One body has to be both the air cylinder and the frame of a small two-finger gripper. Take z = 0 on the robot's tool face, positive toward the fingers.

- Robot: 40 mm pilot, 10 mm high, with a 63 mm disc behind it; four M5 on 31.5 mm; a 5 mm dowel on that circle, midway between two of them and in line with the levers, standing out 5 mm. Air at 5 bar comes from two ports 14.5 mm off the axis, on opposite sides, a quarter turn from the dowel; each has an O-ring sunk in the tool face.
- Piston: head 22 mm across and 3.5 thick, stroke 5 mm, rod 9 mm toward the fingers. A 23 mm end cap, 3 mm thick, closes the robot's side, held by a circlip. It pushes with up to 190 N.
- Levers: two, 3 mm thick, rocking on 3 x 10 mm pins at z = 21.7, 10.8 mm to each side. They reach 10 mm from the pin.
- Finger guide: 21 x 80 mm, underside at z = 24, two M2.5 screws 7 mm off the axis. Its sides have a 9 mm scallop over each of the robot's four M5, so that the heads pass.

The gripper must go on and off as a finished unit. 600 a year.

Pilot, cylinder and rod guide must share an axis, so the body is turned from 6061 in one chucking; slots and holes follow on the mill. Hard anodising gives piston and rod a surface to slide on.

The body is 42 mm across and 37.7 long, including a 1 mm thick skirt over the robot's pilot. The cylinder is 8.5 mm long: stroke plus piston head. End cap and O-ring enter past two 20° lead-ins, one at the mouth and one behind the circlip's groove, so neither edge shears the ring.

The four M5 screws go in from the finger side, which lets the finished gripper be fitted whole. Their counterbores are 8.9 mm wide and leave 0.8 mm outside. The holes are only 5.3 mm, so that the heads stay clear of the wall; pilot and dowel do the locating.

A 3.2 mm slot takes the levers, and a shallow channel keeps the finger guide square. Slanted holes drilled through the cylinder's mouth bring in the air and need no plugs.

CAD program (CadQuery, mm):

```python
"""Gripper body. z runs toward the fingers from the centre of the robot's wrist: the tool face, z = 0 in the brief, is at z = 72 here."""

import math
import cadquery as cq

FLANGE_T = 72
DISC_T = 62
GRIPPER_D, GRIPPER_T = 42, 100
GUIDE_L = 80
GUIDE_W = 21
GUIDE_T = 96
PITCHES = {2.5: 0.45, 3: 0.5, 4: 0.7, 5: 0.8, 8: 1.25, 10: 1.5}
SEAL_GROOVE = (1.4, 0.8)  # for 1 mm O-rings that stand still or slide
AIR_D = 2.5
TOOL_AIR_R = 14.5
TOOL_PCD = 31.5
TOOL_PILOT = 40
BORE_D, BORE_END_T, STROKE, PISTON_H, ROD_D, ROD_SEAL_T = 22, 85.7, 5, 3.5, 9, 87.3
PIVOT_Y = 10.8
PIVOT_T = 93.7
PIVOT_D = 3
PIVOT_L = 10
LEVER_H = 3
END_CAP_T = BORE_END_T - STROKE - PISTON_H
END_CAP_D, CIRCLIP_T, CIRCLIP = 23, 73, (24.1, 1.2)  # DIN 472
LEAD_IN_D, LEAD_IN_ANGLE = 23.6, 20  # ISO 3601-2; the end cap's O-ring is 23.4 across before it is squeezed
GRIPPER_SCREW_D, GRIPPER_SCREW_BORE = 5.3, (8.9, 10)  # ISO 273 fine, so that the heads stay clear in the slim body; pilot and dowel locate it
GUIDE_SCREWS = [(-7, 0), (7, 0)]


def turned(profile):
    """Revolves a profile of (diameter, z) about z; a third number chamfers that corner."""
    points, out = [cq.Vector(p[0] / 2, p[1]) for p in profile], []
    for k, p in enumerate(profile):
        if len(p) > 2:
            for q in (points[k - 1], points[(k + 1) % len(points)]):
                corner = points[k] + (q - points[k]).normalized() * p[2]
                out.append((corner.x, corner.y))
        else:
            out.append((points[k].x, points[k].y))
    return cq.Workplane("XZ").polyline(out).close().revolve(360, (0, 0, 0), (0, 1, 0))


def disc(d, z, height):
    return cq.Workplane("XY", origin=(0, 0, z)).circle(d / 2).extrude(height)


def drill(d, depth, start, direction):
    """A cutter for a blind hole, with its drill point beyond the depth."""
    cutter = turned([(0, 0), (d, 0), (d, depth), (0, depth + 0.3 * d)])
    return cutter.val().moved(cq.Plane(origin=start, normal=direction).location)


TOOL_AIR = (180, 0)
DOWEL = (0, TOOL_PCD / 2)


def lead_in(z):
    """The cone that eases the end cap's O-ring into its bore, from the narrow end to the mouth at z."""
    return [(END_CAP_D, z + (LEAD_IN_D - END_CAP_D) / 2 / math.tan(math.radians(LEAD_IN_ANGLE))), (LEAD_IN_D, z)]


GRIPPER_BODY = [(ROD_D, BORE_END_T, 0.3), (BORE_D, BORE_END_T), (BORE_D, END_CAP_T, 0.3), (END_CAP_D, END_CAP_T), *lead_in(FLANGE_T), (TOOL_PILOT, FLANGE_T), (TOOL_PILOT, DISC_T + 0.3, 0.3),
                (GRIPPER_D, DISC_T + 0.3), (GRIPPER_D, GRIPPER_T, 0.3), (ROD_D, GRIPPER_T)]
CIRCLIP_GROOVE_W = CIRCLIP[1] + 0.1
SEAT_LEAD_IN = lead_in(CIRCLIP_T + CIRCLIP_GROOVE_W)  # the ring swells into the circlip's groove, and is led in once more behind it
LEVER_SLOT, LEVER_SLOT_T = (LEVER_H + 0.2, 37), 89
GRIPPER_PORTS = [(END_CAP_T + 0.1, 2.5), (BORE_END_T - 0.3, 3)]  # where each enters the bore, and how far it rises from there

body = (
    turned(GRIPPER_BODY)
    .cut(disc(ROD_D + 2 * SEAL_GROOVE[1], ROD_SEAL_T - SEAL_GROOVE[0] / 2, SEAL_GROOVE[0]))
    .cut(disc(CIRCLIP[0], CIRCLIP_T, CIRCLIP_GROOVE_W))
    .cut(turned([*SEAT_LEAD_IN, *[(0, z) for _, z in SEAT_LEAD_IN[::-1]]]))
)

# guide seat and lever slot
body = body.cut(
    cq.Workplane("XY", origin=(0, 0, GUIDE_T))
    .rect(GUIDE_W + 0.05, GUIDE_L)
    .extrude(GRIPPER_T - GUIDE_T)
).cut(
    cq.Workplane("XY", origin=(0, 0, LEVER_SLOT_T))
    .slot2D(LEVER_SLOT[1], LEVER_SLOT[0], 90)
    .extrude(GUIDE_T - LEVER_SLOT_T)
)

# flange screws
body = (
    body.copyWorkplane(cq.Workplane("XY", origin=(0, 0, GRIPPER_T)))
    .polarArray(TOOL_PCD / 2, 45, 360, 4)
    .cboreHole(GRIPPER_SCREW_D, *GRIPPER_SCREW_BORE, GRIPPER_T - FLANGE_T)
)

# guide screws: M2.5, 6 deep, threads at their major diameter
body = (
    body.copyWorkplane(cq.Workplane("XY", origin=(0, 0, GUIDE_T)))
    .pushPoints(GUIDE_SCREWS)
    .hole(2.5, 6)
)
for x, y in GUIDE_SCREWS:
    body = body.cut(drill(2.5 - PITCHES[2.5], 6 + 3 * PITCHES[2.5], (x, y, GUIDE_T), (0, 0, -1)))

# dowel
body = body.cut(drill(5.05, 6, (*DOWEL, FLANGE_T), (0, 0, 1)))

# air: an axial hole for each port, and one that starts in the bore and slants outward to meet it.
# The slanting hole is drilled through the bore's mouth, and needs no plug.
run = TOOL_AIR_R - BORE_D / 2
for angle, (z, rise) in zip(TOOL_AIR, GRIPPER_PORTS):
    way = math.cos(math.radians(angle))
    body = body.cut(drill(AIR_D, z + rise + 1 - FLANGE_T, (way * TOOL_AIR_R, 0, FLANGE_T), (0, 0, 1)))
    slant = cq.Vector(way * run, 0, rise)
    start = cq.Vector(way * BORE_D / 2, 0, z) - slant.normalized()
    body = body.cut(drill(1.2, slant.Length + 1, start, slant))

# pivots and their knock-outs
for way in (-1, 1):
    body = body.cut(drill(PIVOT_D - 0.02, 20.3 + PIVOT_L / 2, (-20, way * PIVOT_Y, PIVOT_T), (1, 0, 0)))  # the pins go in to the bottom
body = body.cut(
    cq.Workplane("YZ", origin=(PIVOT_L / 2, 0, PIVOT_T))
    .pushPoints([(-PIVOT_Y, 0), (PIVOT_Y, 0)])
    .circle(1)
    .extrude(20 - PIVOT_L / 2)
)

result = body
```
